Above a robot's forearm, two rings guide the hose that feeds a milling spindle. They need something to be clamped to.

- Datum: the centre of the one post that carries this part. The post's clamp is 40 mm wide along the part.
- All clamps are standard tube clamps with a 45 mm round bore.
- A ribbed plastic plug closes each end.
- The rings' clamps, also 40 mm wide, sit 65 and 153 mm ahead of the post.
- Behind the post, the part runs into a slot in a sheet tray. The slot is 64 mm wide; it opens 136 mm behind the post and ends at 323 mm.
- A snagged hose can pull 500 N at the front ring, which holds it 87 mm above the part's axis.
- Clamps must be free to slide and turn for setting.
- Abrasive dust, and hands on it daily; no coating that clamps would scrape off.
- One per robot, 1,000 a year.

The clamps settle the outside: 45 mm, round and smooth from end to end, so that a ring can be set at any place and angle. Standard tube does this with no more work than two saw cuts and the deburring of both ends, inside and out: hands are on it daily, and the plugs must go in.

The length is 460 mm. Ahead of the post it runs 178 mm, which takes the front clamp, whose edge lies at 173 mm. Behind, it runs 282 mm and ends in the tray's slot, about 40 mm short of the slot's end.

With a 3 mm wall the section modulus is 3,900 mm³. The snag load acts 133 mm ahead of the edge of the post's clamp and 87 mm above the axis, so its longest lever is √(133² + 87²) = 159 mm: 500 x 159 / 3,900 = 20 MPa. Strength is no issue; the wall is there so that the clamps don't crush the tube.

Stainless steel 304 needs no coating, so nothing is scraped off when a clamp is moved.

The model, in CadQuery:

```python
"""Rail. It runs along z from its front end at z = 0; the post's centre is at z = 178.

RAIL_FROM and RAIL_TO are places along the forearm, where the post's centre is at -392.
"""

import cadquery as cq

RAIL_D = 45
RAIL_WALL = 3
RAIL_FROM = -570
RAIL_TO = -110


def make_rail():
    return (
        cq.Workplane("XY")
        .circle(RAIL_D / 2)
        .circle(RAIL_D / 2 - RAIL_WALL)
        .extrude(RAIL_TO - RAIL_FROM)
    )


result = make_rail()
```
